This is the coloured top cover of a parcel robot that is often knocked, 2,000 a year. From the floor under the axle's middle (x rearward, in mm), it meets a 468 × 372 lower shell at a seam 92, 88, 71, 54, 48, 49, 55, 64, 74, 79, 77, 70, 60, 53, 48, 49, 52, 56 and 57 up, every 10° from tail to nose, and rests on M3 posts 104 high at (−147, ±164), (−52, ±175), (62, ±175) and (181, ±129). Rubber rests 15 high at (±155, ±95) carry 65 N at 141 up; 12 mm slots pass a link (x −56, y −110 to 162) and arms (x ±108, y −129 to −88). It also takes a sensor boss over the axle's middle (screws 39 × 58), a front window 300 wide and 81 to 108 up, and hatches of 56 × 80 at (0, 102) and 22 × 42 at (68.5, 18). Under the deck, 113 up, it holds an obstacle sensor's bracket by screws at (−200, ±10), and a clip at (−85, 124) that keeps this sensor's lead off the link's crank. Behind the seam, 1.5 inside the skin, a tongue of the lower shell stands 4.8 above it.

ABS moulds with a good surface in its final colour, so scratches do not show as they would in paint. The wall is 3 mm.

The rests' height puts the deck at 126 mm. A 20 mm shoulder radius leads into flanks with 1° of draft.

Each screw sits in a scalloped pocket. Its 3 mm floor lies directly on the post, so the screw clamps plastic against metal and its head stays out of the way.

The slots cut the deck into weak strips. Ribs under it, up to 5 mm deep, stiffen these, though none crosses a slot, and two of them run through the rests. They are 1.6 mm thick, about half the wall, to limit sink marks. The hatches get seats 1.5 mm deep, and the wall steps down beneath them to keep its thickness.

Along the seam the inside is cut back to a 1.2 mm lip, which laps over the lower shell's edge. The mould parts along this seam, and one slide forms the front opening.

CAD program (CadQuery, mm):

```python
"""Upper shell."""

import math
import cadquery as cq

SPIN_R, HALF_WIDTH, CORNER_R = 234, 186, 80
WAIST_Z, DRAFT = 70, 1  # the upper shell has the full plan at this height; the lower one's flank rises from the belly to the seam, so the two meet flush
DECK_Z, SHOULDER_R, UPPER_WALL = 126, 20, 3
SEAM_Z = [92, 88, 71, 54, 48, 49, 55, 64, 74, 79, 77, 70, 60, 53, 48, 49, 52, 56, 57]  # each 10 degrees from tail to nose
SEAM_GAP = 0.4
STEP_H = 5
STEP_WALL = 1.2
POCKETS = [(-147, 164, 121), (-52, 175, 90), (62, 175, 90), (181, 129, 35)]  # x, y and the way each opens
POCKET_W, POCKET_Z, POCKET_EDGE = 13, 107, 2.5
SLOT_W, LINK_X, LINK_SLOT = 12, -56, (-110, 162)
ARM_X, ARM_SLOT = 108, (-129, -88)
SLIT = [(150, 108), (145, 99), (60, 99), (53, 81)]  # half of the front slit, y and z
SLIT_FROM = -166
RIB_T, RIB_H, ROOT_R = 1.6, 5, 0.8
CROSS_RIBS, LONG_RIBS = (-155, -68, -44, 47, 155), (-52, 52)
WELL_PITCH = (39, 58)
COVER_T = 1.5
COVER_R = 2
COVERS = {"Service cover": ((0, 102), (83, 90)), "Fuse cover": ((68.5, 13), (33, 66))}  # middle and size
COVER_OPENINGS = [((0, 102), (56, 80)), ((68.5, 18), (22, 42))]
COVER_SCREWS = {"Service cover": [(-34, -8), (34, -8)], "Fuse cover": [(0, -26)]}  # from each cover's middle
PILOT_D, PILOT_BOSS_D = 2.3, 6.2  # for 2.9 tapping screws
DECK_HOLE_AT, DECK_HOLE_D = (0, 33), 14  # parcel sensor's lead
FOOT_PITCH = (310, 190)
SHELL_HOLE = 3.6
SENSOR_BOSSES = [(-200, -10), (-200, 10)]
SENSOR_BOSS_Z = 113
DECK_CLIP = (-85, 124)  # keeps the obstacle sensor's lead off the crank


def grid(pitch, at=(0, 0)):
    """The four corners of a rectangle."""
    return [(at[0] + i * pitch[0] / 2, at[1] + j * pitch[1] / 2) for i in (-1, 1) for j in (-1, 1)]


def ring(diameter, count, start=0, at=(0, 0)):
    """Points evenly spaced on a circle."""
    turns = [math.radians(start + 360 * k / count) for k in range(count)]
    return [(at[0] + diameter / 2 * math.cos(a), at[1] + diameter / 2 * math.sin(a)) for a in turns]


def level(z):
    return cq.Workplane("XY", origin=(0, 0, z))


def downward(z):
    return cq.Workplane(cq.Plane(origin=(0, 0, z), xDir=(1, 0, 0), normal=(0, 0, -1)))


def rounded(width, height, radius):
    """A rectangle with rounded corners."""
    return cq.Sketch().rect(width, height).vertices().fillet(radius)


def cones(places, z, bottom_r, top_r, height):
    """Upright cones that stand at the given height."""
    return level(z).pushPoints(places).eachpoint(cq.Solid.makeCone(bottom_r, top_r, height), True)


def hanging_ribs(places, z, length, width, height):
    """Drafted ribs that hang from the given height."""
    narrowing = 2 * height * math.tan(math.radians(DRAFT))
    root = cq.Sketch().rect(length, width)
    tip = cq.Sketch().rect(length - narrowing, width - narrowing).moved(cq.Location((0, 0, height)))
    ribs = [downward(z).pushPoints([(x, -y)]).placeSketch(root, tip).loft(clean=False).val() for x, y in places]
    return cq.Workplane().newObject(ribs)


POCKET_PLACES = [cq.Location((x, s * y, 0), (0, 0, 1), s * way) for x, y, way in POCKETS for s in (-1, 1)]
POSTS = [(x, s * y) for x, y, _ in POCKETS for s in (-1, 1)]
COVER_SCREW_PLACES = [(x + a, y + b) for name, ((x, y), _) in COVERS.items() for a, b in COVER_SCREWS[name]]


def plan(inset, z):
    """The body's outline from above, so far inside the widest line."""
    # the corner arcs touch the flanks and the spin circle
    r = SPIN_R - inset
    flank = HALF_WIDTH - inset
    reach = SPIN_R - CORNER_R
    corner_y = HALF_WIDTH - CORNER_R
    x = math.sqrt(reach**2 - corner_y**2)
    tx, ty = x * r / reach, corner_y * r / reach
    return (
        level(z)
        .moveTo(x, flank)
        .lineTo(-x, flank)
        .tangentArcPoint((-tx, ty), relative=False)
        .threePointArc((-r, 0), (-tx, -ty))
        .tangentArcPoint((-x, -flank), relative=False)
        .lineTo(x, -flank)
        .tangentArcPoint((tx, -ty), relative=False)
        .threePointArc((r, 0), (tx, ty))
        .tangentArcPoint((x, flank), relative=False)
        .close()
    )


def dome(inset):
    """The upper shell's skin, or a layer so far under it."""
    start = min(SEAM_Z) - 10 - inset
    return (
        plan(inset - (WAIST_Z - start) * math.tan(math.radians(DRAFT)), start)
        .extrude(DECK_Z - inset - start, taper=DRAFT)
        .faces(">Z")
        .edges()
        .fillet(SHOULDER_R - inset)
    )


def past_seam(side):
    """All that lies round the body above (1) or below (-1) the wavy seam, with the seam's gap."""
    heights = [z - side * SEAM_GAP / 2 for z in SEAM_Z + SEAM_Z[-2:0:-1]]
    rails = [
        cq.Edge.makeSpline(
            [cq.Vector(x, y, z) for (x, y), z in zip(ring(d, len(heights)), heights)],
            periodic=True,
            parameters=list(range(len(heights) + 1)),
        )
        for d in (SPIN_R, 4 * SPIN_R)
    ]
    return cq.Solid.extrudeLinear(cq.Face.makeRuledSurface(*rails), cq.Vector(0, 0, side * 2 * DECK_Z))


def rebate():
    """The room for the tongue, behind the upper shell's lip."""
    below = past_seam(-1).moved(cq.Location((0, 0, STEP_H)))
    return dome(STEP_WALL).intersect(cq.Workplane(obj=below))


def pockets(grow):
    """The eight scalloped screw pockets in the shoulder."""
    width = POCKET_W + 1 + 2 * grow
    pocket = (
        downward(DECK_Z + 4)
        .center(POCKET_W, 0)
        .slot2D(2 * POCKET_W + width, width)
        .extrude(DECK_Z + 4 - POCKET_Z + grow, taper=1.5)
        .val()
    )
    return cq.Workplane().newObject([pocket.moved(place) for place in POCKET_PLACES])


def slit():
    """The front slit's outline, drawn forward through the nose."""
    return (
        cq.Workplane("YZ", origin=(SLIT_FROM, 0, 0))
        .polyline([(-y, z) for y, z in SLIT] + SLIT[::-1])
        .close()
        .extrude(-(SPIN_R + 50 + SLIT_FROM))
    )


def upper_outside():
    outside = (
        dome(0)
        .cut(pockets(0))
        .faces()
        .filter(lambda f: abs(f.BoundingBox().zmin - POCKET_Z) < 0.1 and f.BoundingBox().zlen > 5)
        .edges()
        .filter(lambda e: e.geomType() != "LINE" and e.Center().z > POCKET_Z + 0.1)
        .fillet(POCKET_EDGE)
    )
    for at, size in COVERS.values():  # seats of the covers
        seat = level(DECK_Z - COVER_T).pushPoints([at]).placeSketch(rounded(*size, COVER_R))
        outside = outside.cut(seat.extrude(2 * COVER_T, taper=-2))
    return outside


def deck_ribs():
    """Ribs and screw bosses that hang from the deck, with rounded roots."""
    under = DECK_Z - UPPER_WALL
    ribs = level(under).box(2 * SPIN_R, 2 * HALF_WIDTH, 1, centered=(True, True, False))
    places = [(x, 0) for x in CROSS_RIBS[-1:] + CROSS_RIBS[:-1]]
    ribs = ribs.union(hanging_ribs(places, under, RIB_T, 270, RIB_H))
    for start, end in ((CROSS_RIBS[0], CROSS_RIBS[1]), (CROSS_RIBS[2], CROSS_RIBS[4])):
        places = [((start + end) / 2, y) for y in LONG_RIBS]
        ribs = ribs.union(hanging_ribs(places, under, end - start, RIB_T, RIB_H - 0.5))
    for places, d, height in (
        (grid(FOOT_PITCH), 9, 6),
        (grid(WELL_PITCH) + COVER_SCREW_PLACES, PILOT_BOSS_D, 7),
        ([*SENSOR_BOSSES, DECK_CLIP], PILOT_BOSS_D, under - SENSOR_BOSS_Z),
    ):
        ribs = ribs.union(cones(places, under - height, d / 2, d / 2 + 0.2, height))
    ribs = (
        ribs.edges()
        .filter(
            lambda e: abs(e.Center().z - under) < 0.01
            and abs(e.Center().x) < SPIN_R - 1
            and abs(e.Center().y) < HALF_WIDTH - 1
        )
        .sort(lambda e: e.positionAt(0.5).z)
        .fillet(ROOT_R)
    )
    for (x, y), size in COVERS.values():  # the wall steps down under the covers' seats
        outline = rounded(*(side + 2 * UPPER_WALL for side in size), COVER_R + UPPER_WALL)
        ribs = ribs.union(downward(under).pushPoints([(x, -y)]).placeSketch(outline).extrude(COVER_T, taper=30))
    return ribs


def upper_room():
    """The room inside the upper shell, with the holes through its deck."""
    under = DECK_Z - UPPER_WALL
    room = dome(UPPER_WALL).union(rebate()).cut(pockets(UPPER_WALL)).cut(deck_ribs())
    room = room.union(
        level(SENSOR_BOSS_Z).pushPoints([*SENSOR_BOSSES, DECK_CLIP]).circle(PILOT_D / 2).extrude(9)
    )
    # holes for the inserts of the tray rests, the screws of boss and shell, and the sensor's lead
    for places, d in ((grid(FOOT_PITCH), 5), ([DECK_HOLE_AT], DECK_HOLE_D)):
        room = room.union(level(DECK_Z - 11).pushPoints(places).circle(d / 2).extrude(22))
    room = room.union(
        cones(grid(WELL_PITCH) + COVER_SCREW_PLACES, DECK_Z - 11, PILOT_D / 2 + 0.06, PILOT_D / 2 - 0.06, 12)
    )
    room = room.union(level(POCKET_Z - 5).pushPoints(POSTS).circle(SHELL_HOLE / 2).extrude(10))
    # slots for the push link and the two arms, and the openings under the covers
    openings = [
        ((x, (start + end) / 2), rounded(SLOT_W, end - start, 1.2))
        for x, (start, end) in ((LINK_X, LINK_SLOT), (-ARM_X, ARM_SLOT), (ARM_X, ARM_SLOT))
    ]
    openings += [(at, rounded(*size, 5)) for at, size in COVER_OPENINGS]
    for at, outline in openings:
        room = room.union(level(under - 2).pushPoints([at]).placeSketch(outline).extrude(6, taper=2))
    return room


shell = upper_outside().cut(cq.Workplane(obj=past_seam(-1))).cut(upper_room()).cut(slit())

result = shell
```
